This part joins a gearmotor to a badminton racket that a student team will bolt on later for serving. One per robot, two robots a year.

All distances run along the shaft from the motor's mounting face. The motor shaft is 8 mm in diameter with a 0.5 mm flat, and ends at 22 mm. A 6802 bearing (15 x 24 x 5 mm) sits in a fixed block from 32.5 to 37.5 mm, open on the racket's side; its inner ring is about 17.9 mm across. The spindle should keep the bearing from coming out of the block. Keep 5 mm clear of the motor's face.

A Hall sensor looks at the spindle at 14.5 mm, from 9 mm off the axis, and needs a 3 x 1 mm magnet to mark the home position. Torque peaks at 1.0 N m, in both directions. The racket's mounting needs a flat, bolted seat that cannot slip round.

One turned piece in 6061 can be coupling, journal and racket seat together. The bore and the 15 mm journal are cut in one chucking, so the racket runs true to the motor.

The body starts 5.5 mm from the motor's face, and its 8 mm bore takes 16.5 mm of shaft. An M3 set screw bears on the flat; the 3.5 mm wall gives it seven turns of thread. Opposite the screw, at the same 14.5 mm, a shallow seat takes the magnet, 1.7 mm from the sensor.

Past the bearing a 17 mm collar rests on the inner ring alone and shuts the bearing into its block. Then comes a head 10 mm thick, turned to 42 mm and milled 31 mm square. Four M4 holes on a 28 mm circle clamp the racket's mounting: 1.0 N m at 14 mm radius is only 18 N per screw.

CAD program (build123d, mm):

```python
"""Serve spindle. Its collar shuts the bearing into the block; its square head has four M4 holes for a serve racket, which isn't fitted.

z = 0 is the body's end, 5.5 mm from the motor's face, and z runs toward the racket.
SERVE_BLOCK_X and SPINDLE_X are measured across the robot, where the motor's face is at 438.5."""

import math
from build123d import *

LEAD_IN = 0.4
JOURNAL_PRESS, SLIP_FIT = 0.008, 0.02  # on diameter: the journal's press in the bearing; the play of the body ahead of it, which slides through
BRG_6802 = (15.0, 24.0, 5.0)
MOTOR_SHAFT = 8.0
BLOCK_T = 12.0
SERVE_BLOCK_X = 464.0
SPINDLE_X, SPINDLE_SET, SPINDLE_COLLAR, DISC_D, DISC_W, DISC_T, DISC_PCD, DISC_BORE = 444.0, 9.0, (17.0, 4.0), 42.0, 31.0, 10.0, 28.0, 6.0
MAGNET_SEAT = (3.1, 1.2)
X, Y, Z = Vector(1, 0, 0), Vector(0, 1, 0), Vector(0, 0, 1)
ON_BASE = (Align.CENTER, Align.CENTER, Align.MIN)


def sin(degrees):
    return math.sin(math.radians(degrees))


def cos(degrees):
    return math.cos(math.radians(degrees))


def frame_at(origin, z_dir=Z, x_dir=None):
    """A place: its origin, where its z points, and where its x points."""
    z_dir = Vector(z_dir).normalized()
    return Location(Plane(origin=origin, z_dir=z_dir, x_dir=x_dir or (X if abs(z_dir.X) < 0.9 else Y)))


def turned(*outline):
    """Revolves an outline of (radius, z) about z."""
    with BuildSketch(Plane.XZ) as half:
        Polygon(*outline, align=None)
    revolve(half.sketch, Axis.Z)


def bore(mouth, into, d, depth, point=False):
    """Drills from mouth; with point, the hole ends in the drill's cone."""
    with Locations(frame_at(mouth, into)):
        Cylinder(d / 2, depth, align=ON_BASE, mode=Mode.SUBTRACT)
        if point:
            with Locations((0, 0, depth)):
                Cone(d / 2, 0, 0.3 * d, align=ON_BASE, mode=Mode.SUBTRACT)


SPINDLE_L = SERVE_BLOCK_X + BLOCK_T - SPINDLE_X  # to its collar
SPINDLE_BORE = 20.0
DISC_HOLES = [(DISC_PCD / 2 * cos(a), DISC_PCD / 2 * sin(a)) for a in range(45, 360, 90)]

r, collar, disc, c = (BRG_6802[0] - SLIP_FIT) / 2, SPINDLE_COLLAR[0] / 2, DISC_D / 2, LEAD_IN
journal, start = (BRG_6802[0] + JOURNAL_PRESS) / 2, SPINDLE_L - BRG_6802[2]
back = SPINDLE_L + SPINDLE_COLLAR[1]
face = back + DISC_T
with BuildPart() as spindle:
    turned((0, 0), (r - c, 0), (r, c), (r, start - c), (journal, start), (journal, SPINDLE_L), (collar, SPINDLE_L), (collar, back),
           (disc - c, back), (disc, back + c), (disc, face - c), (disc - c, face), (0, face))
    Box(DISC_W, DISC_W, face, align=ON_BASE, mode=Mode.INTERSECT)
    bore((0, 0, 0), Z, MOTOR_SHAFT, SPINDLE_BORE, point=True)
    bore((0, 0, 0), Z, DISC_BORE, face)
    bore((r, 0, SPINDLE_SET), -X, 3, r)  # M3
    bore((-r, 0, SPINDLE_SET), X, *MAGNET_SEAT, point=True)
    for x, y in DISC_HOLES:
        bore((x, y, face), -Z, 4, DISC_T)  # M4

result = spindle.part
```
